A small loudspeaker plays through a grille in a curved shell, and this seal keeps its sound from leaking back into the housing. It lies on a cloth-covered horn lip, 23.6 mm outside and 20.3 mm inside, curved sideways to a radius of 39 mm. All round the lip the shell's inner wall is about 1.4 mm away, give or take a few tenths. The grille's slots lie within a 16 mm circle and must stay open. The plastic bulkhead behind the speaker is thin, so the seal may push only gently. Expect -20 to 70 °C in a car, and 20,000 devices a year.

Soft foam follows both curves and closes an uneven gap with little force, where solid rubber would push the bulkhead away. It can be die cut flat from self-adhesive sheet, because a 2 mm ring bends easily to a 39 mm radius; no shaped mould is needed.

The 1.4 mm gap squeezes the 2 mm foam by about 30%, so a few tenths of scatter still leave it in contact. The ring is 24.2 mm outside when flat; bent over the sloping lip, its edge is flush with the lip's outer edge to within 0.2 mm. Its 18.2 mm hole clears the grille's slots by about 1 mm. That leaves a band 3 mm wide, wider than the lip's own 1.65 mm. The surplus lies inward, so a ring stuck on 0.3 mm off centre bares a little of the lip's outer edge but still bears on over 1 mm of its width all round.

The part in FreeCAD (millimetres):

```python
"""Speaker gasket."""

import math
import FreeCAD as App
import Part
from FreeCAD import Vector

HORN_BEND = 39
GASKET_OD = 24.2
GASKET_ID = 18.2
GASKET_T = 2
radius = HORN_BEND
thick = GASKET_T
hole = GASKET_ID


def ellipse_wire(rx, ry, z):
    center = Vector(0, 0, z)
    # Part.Ellipse takes the end of the major axis first
    if rx >= ry:
        curve = Part.Ellipse(Vector(rx, 0, z), Vector(0, ry, z), center)
    else:
        curve = Part.Ellipse(Vector(0, ry, z), Vector(-rx, 0, z), center)
    return Part.Wire([curve.toShape()])


def cone(d):
    wires = []
    for reach in (radius - 3, radius + thick + 1):
        rx = reach * math.tan(d / 2 / (radius + thick / 2))
        wires.append(ellipse_wire(rx, d / 2, reach - HORN_BEND))
    return Part.makeLoft(wires, True)


def bend_cylinder(r):
    cylinder = Part.makeCylinder(r, 2 * GASKET_OD)
    cylinder.Placement = App.Placement(
        Vector(0, GASKET_OD, -HORN_BEND), App.Rotation(Vector(1, 0, 0), 90)
    )
    return cylinder


sheet = cone(GASKET_OD).cut(cone(hole))
sheet = sheet.common(bend_cylinder(radius + thick))
sheet = sheet.cut(bend_cylinder(radius))

result = sheet
Part.show(result)
```
